On each side of a spraying drone's electronics box, six thin signal leads pass out through an open-topped notch, and a removable upper seal must keep splashes from following them. Its slot behind the wall is 40.75 mm long at the rim, with ends sloping in by 1°, and 5.8 mm wide, narrowing to 5.5 mm at the leads. All lead centres lie 9.4 mm below the rim, at 5.5, 11.5, 17.5, 23.5, 29.5 and 35.5 mm from the slot's front end; the first five leads are 3 mm thick and the last 2.5 mm. Below the centres the slot is filled by a rubber bed with the matching half-grooves, standing 0.8 mm high until the lid's foam presses on the stack. Plugs stay on the leads during service. 600 are needed a year.

With all six leads at one height, the seal can be a plain bar with a straight lower edge through their centres. It is pushed down on the leads after they are laid, so no plug has to pass a hole.

I cut it from 5 mm EPDM sheet of 40 Shore A. A die makes the outline and half-grooves in one stroke, and the same piece serves both sides of the box. The grooves are 2.5 mm across for the 3 mm leads and 2 mm for the thin one, so each is gripped by 0.5 mm. Between neighbouring 2.5 mm grooves, 3.5 mm of rubber remains. The bar is 41.15 mm long at the rim, 0.2 mm over the slot at each end, and its ends slope with the slot. It is 9.4 mm high, so the extra height of the bed below pushes it into the foam.

The part in CadQuery (millimetres):

```python
"""Signal seal, lying flat: x runs forward along the box, with the slot's front end at -118.5, y runs up, with the rim at 329.9, and z through the sheet."""

import math
import cadquery as cq

ARM_Z = 308
DECK_GAP = 42
PLATE_T = 3
ROOF_Z = ARM_Z + DECK_GAP / 2
TOP_Z = ROOF_Z + PLATE_T
BOX_DRAFT = 1
FOAM_SEATED = 2.1
SEAL_T = 5
SEAL_MARGIN = 4
SEAL_SQUEEZE = 0.2
SEAL_GRIP = 0.5
BOX_TOP = TOP_Z - FOAM_SEATED
SIGNAL_Y = -124
SIGNAL_Z = 320.5
SIGNAL_PITCH = 6
SIGNAL_D = 3
COAX_D = 2.5


def tand(angle):
    return math.tan(math.radians(angle))


def signal_y(k):
    return SIGNAL_Y - k * SIGNAL_PITCH


def seal_ends(leads, margin):
    """The two places along the box that lie so far outside a seal's leads."""
    return min(y - d / 2 for y, _, d in leads) - margin, max(y + d / 2 for y, _, d in leads) + margin


leads = [(signal_y(k), SIGNAL_Z, SIGNAL_D if k < 5 else COAX_D) for k in range(6)]  # y, z, diameter
y0, y1 = seal_ends(leads, SEAL_MARGIN + SEAL_SQUEEZE)
taper = (BOX_TOP - SIGNAL_Z) * tand(BOX_DRAFT)

# The half above the leads' parting line
half = (
    cq.Workplane("XY")
    .polyline([(y0, BOX_TOP), (y0 + taper, SIGNAL_Z), (y1 - taper, SIGNAL_Z), (y1, BOX_TOP)])
    .close()
    .extrude(SEAL_T)
)
for y, z, d in leads:
    half = half.cut(cq.Workplane("XY").center(y, z).circle((d - SEAL_GRIP) / 2).extrude(SEAL_T))

result = half
```
